This frame carries a robot vacuum's main brush and floats on the floor. Datum: the brush's axis; x from mid-machine, mm.

- Brush Ø39 over its bristles, x −82 to 78, peak 0.13 N m.
- Chassis bearings Ø5.3, 60 ahead, 3 up, x ±62.4 to ±66.4; swing 3.75°. Lower stops 33 ahead, 1 up, x ±59.
- Drive at x −84.5: Ø8.1 shaft on the axis, 2.2 screws 11 behind/24 up and 26 ahead/11 up. Its Ø27.7 motor lies over the brush, 19 ahead, 32.5 up.
- At x 80 to 85 a 10 mm square bearing enters from below.
- Behind, a rubber cuff, 72.8 x 17.3 inside, 10.75 up, lies 23.1 to 24.5 back. It needs a 70 x 14.5 air passage.
- A removable guard closes the bottom: two rear hooks at x ±62, two front latches at ±36, all holding 9.5 below the axis.

50,000 a year; dust and hair.

One moulding should hold brush, drive and air passage in line, so I make it in ABS, which is tough enough for the guard's snaps. The chamber has a radius of 20.4 mm, 0.9 mm clear of the bristles, with a wall of about 2 mm that passes under the motor.

Two ribbed arms reach forward to Ø5 journals. At 60 mm, 3.75 degrees lifts the brush by 3.9 mm, and the arms' flat undersides rest on the lower stops.

The left end rises into a 2 mm lug for the drive's two screws. The right end has a notch 10.5 mm wide, open below, so the bearing drops out with the brush. Behind, the passage ends in a spigot of 73 x 17.5 mm. Its last millimetre is a flange 0.8 mm higher, over which the cuff is stretched and stays.

For the guard there are two lugs at the rear, 9.4 mm wide, and two stirrups in front, whose bars catch its latches.

CAD program (CadQuery, mm):

```python
"""Roller frame. x to the right from mid-machine, y forward, z up from the floor; the brush's axis lies at y = -15, z = 19."""

import math
import cadquery as cq

WALL = 2
DRAFT, TALL_DRAFT = 1, 0.6  # degrees; walls up to 3 high have none
FILLET = 1
PLAY = 0.2
SMALL_SCREW = (2.5, 1.75, 4.8)
INLET_W, INLET_Z = 70, (22.5, 37)
INLET_Y = -40.6
SPIGOT_Y, SPIGOT_WALL, SPIGOT_FLANGE = -38, 1.5, 2.3  # the spigot for the rubber cuff
ROLLER_D = 38
ROLLER_Y = -15
ROLLER_Z = ROLLER_D / 2
CHAMBER_R, FRAME_X, FRAME_FOOT, FRAME_PART = 20.4, (-84.5, 85), 6.5, 22
FRAME_PIVOT_Y = 45
FRAME_ARM_X = 59
DRIVE_SCREWS = [(11, 24), (-26, 11), (14.5, 4)]  # the first two also hold it to the frame
FRAME_HALF = CHAMBER_R + 2.1
GUARD_HOOK_X, GUARD_LATCH_X, GUARD_LUG, GUARD_LATCH_W = 62, 36, (9.4, 1.9), 16  # two hooks at the rear, two finger latches in front
GUARD_HOLD = 9.5
GUARD_LEGS = (7.7, 9.1, 12.1, 13.5)


def lean(height, draft=TALL_DRAFT):
    return height * math.tan(math.radians(draft))


def block(x0, x1, y0, y1, start, end, draft=0):
    """A rectangle at z = start, extruded to z = end; it narrows on the way by its draft."""
    return (
        cq.Workplane("XY", origin=((x0 + x1) / 2, (y0 + y1) / 2, start))
        .rect(x1 - x0, y1 - y0)
        .extrude(end - start, taper=draft)
    )


def pair(body):
    """The body and its mirror image on the left."""
    return body.mirror("YZ", union=True)


def inlet(y, by=0):
    """The inlet's outline, widened all round, on a workplane at y that faces the rear."""
    height = INLET_Z[1] - INLET_Z[0]
    sketch = cq.Sketch().rect(INLET_W + 2 * by, height + 2 * by).vertices().fillet(3 + by)
    return cq.Workplane("XZ", origin=(0, y, sum(INLET_Z) / 2)).placeSketch(sketch)


def chamber():
    flare = lean(ROLLER_Z - FRAME_FOOT + 1)
    room = (
        cq.Workplane("YZ", origin=(-90, 0, 0))
        .moveTo(ROLLER_Y - CHAMBER_R - flare, FRAME_FOOT - 1)
        .lineTo(ROLLER_Y + CHAMBER_R + flare, FRAME_FOOT - 1)
        .lineTo(ROLLER_Y + CHAMBER_R, ROLLER_Z)
        .threePointArc((ROLLER_Y, ROLLER_Z + CHAMBER_R), (ROLLER_Y - CHAMBER_R, ROLLER_Z))
        .close()
        .extrude(180)
    )
    room = room.intersect(block(FRAME_X[0] + 1.7, FRAME_X[1] - 1.9, -50, 20, FRAME_FOOT - 1, 45, TALL_DRAFT))
    return room.faces("<X or >X").edges("not <Z").fillet(FILLET)


def throat():
    start, end = INLET_Y - 0.5, ROLLER_Y - 3
    return inlet(start).extrude(start - end, taper=DRAFT)


def cap_notch():
    return block(FRAME_X[1] - 4, FRAME_X[1] + 1, ROLLER_Y - 5.25, ROLLER_Y + 5.25, FRAME_FOOT - 1, ROLLER_Z + 5.1, TALL_DRAFT)


def in_frame(point):
    """A point of the drive's frame as (y, z)."""
    return ROLLER_Y - point[0], ROLLER_Z + point[1]


def drive_holes():
    return (
        cq.Workplane("YZ", origin=(FRAME_X[0], 0, 0))
        .pushPoints([(ROLLER_Y, ROLLER_Z)])
        .circle(10 / 2)
        .pushPoints([in_frame(point) for point in DRIVE_SCREWS[:2]])
        .circle(SMALL_SCREW[0] / 2)
        .extrude(2.4)
    )


def guard_lugs():
    (w, reach), wall = GUARD_LUG, ROLLER_Y - FRAME_HALF
    return pair(block(GUARD_HOOK_X - w / 2, GUARD_HOOK_X + w / 2, wall - reach, wall + 1, GUARD_HOLD - 0.1, FRAME_FOOT + 0.4))


def stirrups():
    """The guard's latches pass through these, and catch on their bars."""
    x, half, wall, bar = GUARD_LATCH_X, GUARD_LATCH_W / 2 + 0.3, ROLLER_Y + FRAME_HALF, GUARD_LEGS[3] + PLAY
    top, bottom = GUARD_HOLD - 0.1, FRAME_FOOT + 0.4
    stirrup = block(x - half - 2.6, x + half + 2.6, wall - 1, bar + 2.6, top, bottom).edges("|Z").fillet(0.8)
    return pair(stirrup.cut(block(x - half, x + half, 0, bar, top + 1, bottom - 1)))


left, right, half = *FRAME_X, FRAME_HALF
plan = (left - 1, right, ROLLER_Y - half, ROLLER_Y + half)
frame = block(*plan, FRAME_PART, FRAME_FOOT, TALL_DRAFT)
barrel = cq.Workplane("YZ", origin=(-90, ROLLER_Y, ROLLER_Z)).circle(half).extrude(180)
frame = frame.union(block(*plan, FRAME_PART, 50, TALL_DRAFT).intersect(barrel))
lugs = (
    cq.Workplane("YZ", origin=(left, 0, 0))
    .polyline([(-37, FRAME_PART), (14, FRAME_PART), (14, 33.5), (6, 35), (-12, 39), (-22.5, 46.5), (-29.5, 46.5)])
    .close()
    .extrude(3)
    .intersect(block(left - 1, left + 2.2, -50, 20, FRAME_PART, 50, 0.5))
)
frame = frame.union(lugs).union(guard_lugs()).union(stirrups())

mouth = (-INLET_W / 2 - 2.6, INLET_W / 2 + 2.6, SPIGOT_Y - 1, ROLLER_Y - 5)  # throat
frame = (
    frame.union(block(*mouth, FRAME_PART, INLET_Z[1] + 2.2, TALL_DRAFT))
    .union(block(*mouth, FRAME_PART, INLET_Z[0] - 2.2))
    .cut(block(-100, 100, -60, SPIGOT_Y, INLET_Z[0] - 3, 60))
    .cut(block(-100, left, -60, 60, 0, 60))
)
frame = frame.union(inlet(SPIGOT_Y, SPIGOT_WALL).extrude(SPIGOT_Y - INLET_Y))  # spigot
frame = frame.union(inlet(INLET_Y + 1, SPIGOT_FLANGE).extrude(1))  # the rubber cuff is stretched over this flange

# arms and pivots
arm_y = (ROLLER_Y + half - 1, FRAME_PIVOT_Y)
frame = frame.union(pair(block(FRAME_ARM_X - 3, FRAME_ARM_X + 3, *arm_y, FRAME_PART - WALL, FRAME_PART)))
frame = frame.union(pair(block(FRAME_ARM_X - 1, FRAME_ARM_X + 1, *arm_y, FRAME_PART, FRAME_PART + 2)))
for d, start, end in ((6.4, FRAME_ARM_X - 3, FRAME_ARM_X + 3.1), (5, FRAME_ARM_X, FRAME_ARM_X + 8)):
    pivot = cq.Workplane("YZ", origin=(start, FRAME_PIVOT_Y, FRAME_PART)).circle(d / 2).extrude(end - start)
    frame = frame.union(pair(pivot))

frame = frame.cut(chamber()).cut(throat()).cut(cap_notch())
frame = frame.cut(drive_holes())

result = frame
```
